Five covers a year, for the electronics of a small quadcopter that rolls through dusty rooms. Measure from the body's axis and down from the roof's underside, with Y toward the rear. Four posts, 7 mm square with M2 threads, meet the roof at 36.5 mm on the diagonals. The upper board is 42 mm square, its top 19 mm down. A 6 mm shaft crosses along X, 26 mm down, and arm plugs stand at both X sides and need air. In front, the battery's and the alarm's plugs come out between X = -9 and +13 mm, the highest 31 mm down. On the roof go a receiver, 20 x 42 mm at (17, 2), and a radio, 18 x 36 mm at (-16, 3), whose plugs, up to 9.9 x 4.5 mm, pass through. Between them stands a grip with M2 threads at Y = -11.5 and 21 mm and a switch lead at the centre. A hand may push it with 20 N.

Front and rear can be closed against dust and fingers, while shaft, plugs and cooling air need the sides open. So the front and rear skirts are 32 mm long and the side ones only 8 mm, which leaves the shaft free.

It is printed in ABS on its roof, skirts upward, and needs no support. The roof is a 58 mm square, 1.4 mm thick, with a 7 mm wide ear at each corner, over the post. The skirts are 0.9 mm thick. That is limp over 32 mm, so gussets 1.8 mm thick stiffen both edges of each long one.

A notch in the front skirt, 26 mm wide and 5 mm high, lets the two plugs out, so they can be pulled with the cover on. Slots of 10.6 x 5.4 mm pass the radios' plugs, and a 7.5 mm hole the switch's. Openings under the two radios save weight where their cases close the roof anyway.

CAD program (FreeCAD, mm):

```python
"""Hood. Z from the posts' tops. Long skirts cover the upper board in front and behind; the sides stay open for air and the shaft."""

import math

import FreeCAD as App
import Part
from FreeCAD import Vector

DOWEL_AT = 36.5
M2_CLEAR = 2.4
POST_W = 7
TONGUE_X = 1
TONGUE_W = 26
HOOD_W, HOOD_T, SKIRT_T, SKIRT_W, SKIRT_LONG, SKIRT_SHORT = 58, 1.4, 0.9, 40, 32, 8
GUSSET_T, GUSSET_ROOT, GUSSET_TIP = 1.8, 7.5, 2.5  # behind the long skirts' edges
RECEIVER_AT = (17, 2)
RADIO_AT = (-16, 3)
RECEIVER_HOLE, RADIO_HOLE, PLUG_SLOT, LEAD_HOLE = (12.8, -24.5), (-12.8, -20.5), (10.6, 5.4), 7.5  # the plugs of the radios and the switch pass through these
TURRET_Y = 21
RIDGE_SCREWS = (-11.5, TURRET_Y)


def rounded_box(length, width, height, radius):
    """Box centred on the Z axis, standing on z = 0, with rounded upright edges."""
    box = Part.makeBox(length, width, height, Vector(-length / 2, -width / 2, 0))
    upright = [e for e in box.Edges if abs(e.Vertexes[0].Z - e.Vertexes[1].Z) > height / 2]
    return box.makeFillet(radius, upright)


hood = rounded_box(HOOD_W, HOOD_W, HOOD_T, 3)
parts = []
for heading in (45, 135):
    bar = rounded_box(2 * DOWEL_AT + POST_W, POST_W, HOOD_T, 1)
    parts.append(bar.rotated(Vector(0, 0, 0), Vector(0, 0, 1), heading))

edge = HOOD_W / 2
for y in (-edge, edge - SKIRT_T):
    parts.append(Part.makeBox(SKIRT_W, SKIRT_T, SKIRT_LONG, Vector(-SKIRT_W / 2, y, -SKIRT_LONG)))
for x in (-SKIRT_W / 2, SKIRT_W / 2 - GUSSET_T):
    for side in (1, -1):
        profile = Part.makePolygon([
            Vector(x, side * edge, 0),
            Vector(x, side * (edge - GUSSET_ROOT), 0),
            Vector(x, side * (edge - GUSSET_TIP), -SKIRT_LONG),
            Vector(x, side * edge, -SKIRT_LONG),
            Vector(x, side * edge, 0),
        ])
        parts.append(Part.Face(profile).extrude(Vector(GUSSET_T, 0, 0)))
for x in (-edge, edge - SKIRT_T):
    parts.append(Part.makeBox(SKIRT_T, SKIRT_W, SKIRT_SHORT, Vector(x, -SKIRT_W / 2, -SKIRT_SHORT)))
hood = hood.multiFuse(parts).removeSplitter()

# notch for the plugs of the battery and the alarm
notch = rounded_box(TONGUE_W, 10, HOOD_W, 2).rotated(Vector(0, 0, 0), Vector(1, 0, 0), 90)
hood = hood.cut(notch.translated(Vector(TONGUE_X, 0, -SKIRT_LONG)))

hood = hood.makeChamfer(0.4, [e for e in hood.Edges if e.CenterOfMass.z > HOOD_T - 0.01])

holes = []
for heading in (45, 135, 225, 315):
    angle = math.radians(heading)
    at = Vector(DOWEL_AT * math.cos(angle), DOWEL_AT * math.sin(angle), 0)
    holes.append(Part.makeCylinder(M2_CLEAR / 2, HOOD_T, at))
for y in RIDGE_SCREWS:
    holes.append(Part.makeCylinder(M2_CLEAR / 2, HOOD_T, Vector(0, y, 0)))
for x, y in (RECEIVER_HOLE, RADIO_HOLE):
    holes.append(rounded_box(*PLUG_SLOT, HOOD_T, 0.8).translated(Vector(x, y, 0)))
holes.append(Part.makeCylinder(LEAD_HOLE / 2, HOOD_T))
for x, y in (RECEIVER_AT, RADIO_AT):
    holes.append(rounded_box(10, 24, HOOD_T, 3).translated(Vector(x, y, 0)))  # under the radios, to save weight
hood = hood.cut(holes)

result = hood
Part.show(result)
```
